The welded chassis of a tracked mower needs a tie across the front of its two side plates, which also carries a trim band.

Datum: the lower front edge of the plates at mid-width; x across, y rearward, z up.

- The side plates' inner faces stand at x ±295.5. The part is welded to both.
- The band lies against the front (y = 0) and the underside (z = 0). Three upright M6 bolts hold it, at x = 0 and ±187, y = 20.5.
- A battery tray begins at y = 40.5, and the body's nose closes the space above z = 54.
- If the mower drives against a low post at its rated pull, 960 N presses rearward at mid-span.
- Rain and wet grass reach it.
- 300 a year.

The push bends the part rearward over a 591 mm span, so it needs depth in y, and the band needs a front face and a floor. One folded angle gives both. I laser-cut it from 3 mm S235 and make a single bend, with legs 48 mm up and 33 mm back, which stays clear of tray and nose.

Taken as simply supported, 960 N makes 960 × 591 / 4 = 142 N m. At the middle bolt hole the section modulus is about 700 mm³, so the stress is near 200 MPa against a yield of 235. Free to bend sideways too, as an angle does, it would see about 240. The welded ends lower it somewhat. A harder ram, at the drives' peak, could bend it.

The three holes are 6.6 mm, clearance for M6, and are cut with the blank. The ends are plain and square, ready to weld between the plates.

CAD program (build123d, mm):

```python
"""Front member."""

from math import radians, tan
from build123d import *

SKIN = 1.5
PLATE = 3
SEAM = 0.2  # each side of a welded corner
CLEAR = {3: 3.2, 5: 5.5, 6: 6.6, 8: 9, 10: 11}
HALF = 300
WALL_X = HALF - SKIN
INNER_X = WALL_X - PLATE
BAND_Y = -408
BAND_BOLT_XS = (-187, 0, 187)
BAND_BOLT_Y = -386
Y = Vector(0, 1, 0)


def folded(panels, t, inward, welded_to=(), radius=None):
    """Sheet metal from panels of corner points on one of its faces. The metal lies toward inward of the first panel;
    each later one is bent from the first that shares an edge with it, and other shared edges are welded corners."""
    radius, count = radius or t, len(panels)
    panels = [[Vector(p) for p in panel] for panel in [*panels, *welded_to]]
    rims = [list(zip(p, p[1:] + p[:1])) for p in panels]
    winding = [sum((a.cross(b) for a, b in rim), Vector()).normalized() for rim in rims]
    into = lambda i, k: winding[i].cross(rims[i][k][1] - rims[i][k][0]).normalized()
    shared = lambda i, j: [(k, m) for k, e in enumerate(rims[i]) for m, f in enumerate(rims[j]) if all(min((p - q).length for q in f) < 1e-3 for p in e)]
    metal, back, bends = {0: winding[0] * (1 if winding[0].dot(inward) > 0 else -1)}, {}, []
    for j in range(1, count):
        i = next(i for i in range(j) if shared(i, j))
        k, m = shared(i, j)[0]
        u, v = into(i, k), into(j, m)
        angle, axis = (-u).get_angle(v), (-u).cross(v).normalized()
        metal[j] = metal[i].rotate(Axis((0, 0, 0), axis), angle)
        reach = radius + t if v.dot(metal[i]) > 0 else -radius
        back[i, k] = back[j, m] = abs(reach) * tan(radians(angle) / 2)
        bends.append((i, k, j, m, axis, angle, reach))
    for i in range(count):
        for j in set(range(len(panels))) - {i}:
            for k, m in shared(i, j):
                u, v = into(i, k), into(j, m)
                back.setdefault((i, k), t * tan(radians((-u).get_angle(v)) / 2) * (v.dot(metal[i]) > 0) + (SEAM if j < count else SEAM / 2))
    trimmed = []
    for i in range(count):
        corners = []
        for k, point in enumerate(panels[i]):
            h = (k - 1) % len(panels[i])
            u, v, a, b = into(i, h), into(i, k), back.get((i, h), 0), back.get((i, k), 0)
            c = u.dot(v)
            corners.append(point + (u * (a - b * c) + v * (b - a * c)) / (1 - c * c))
        trimmed.append(corners)
    solids = [Solid.extrude(Face(Wire.make_polygon(p)), metal[i] * t) for i, p in enumerate(trimmed)]
    for i, k, j, m, axis, angle, reach in bends:
        spans = [sorted(p.dot(axis) for p in (trimmed[n] * 2)[e : e + 2]) for n, e in ((i, k), (j, m))]
        a, b = (trimmed[i][k] + axis * (s - trimmed[i][k].dot(axis)) for s in (max(spans[0][0], spans[1][0]), min(spans[0][1], spans[1][1])))
        section = Face(Wire.make_polygon([a, b, b + metal[i] * t, a + metal[i] * t]))
        solids.append(Solid.revolve(section, angle, Axis(a + metal[i] * reach, axis)))
    return solids[0].fuse(*solids[1:]).clean()


def profile_panels(points, half):
    """Panels of a section (y, z) that runs from x = -half to half."""
    return [[(-half, *a), (half, *a), (half, *b), (-half, *b)] for a, b in zip(points, points[1:])]


def holes(d, places, depth=8):
    """Cutters for holes through the sheet at each place."""
    return [place * Solid.make_cylinder(d / 2, 2 * depth, Plane.XY.offset(-depth)) for place in places]


with BuildPart() as member:
    add(folded(profile_panels([(0, 48), (0, 0), (33, 0)], INNER_X), PLATE, Y))
    add(holes(CLEAR[6], [Pos(x, BAND_BOLT_Y - BAND_Y - SKIN) for x in BAND_BOLT_XS]), mode=Mode.SUBTRACT)

result = member.part
```
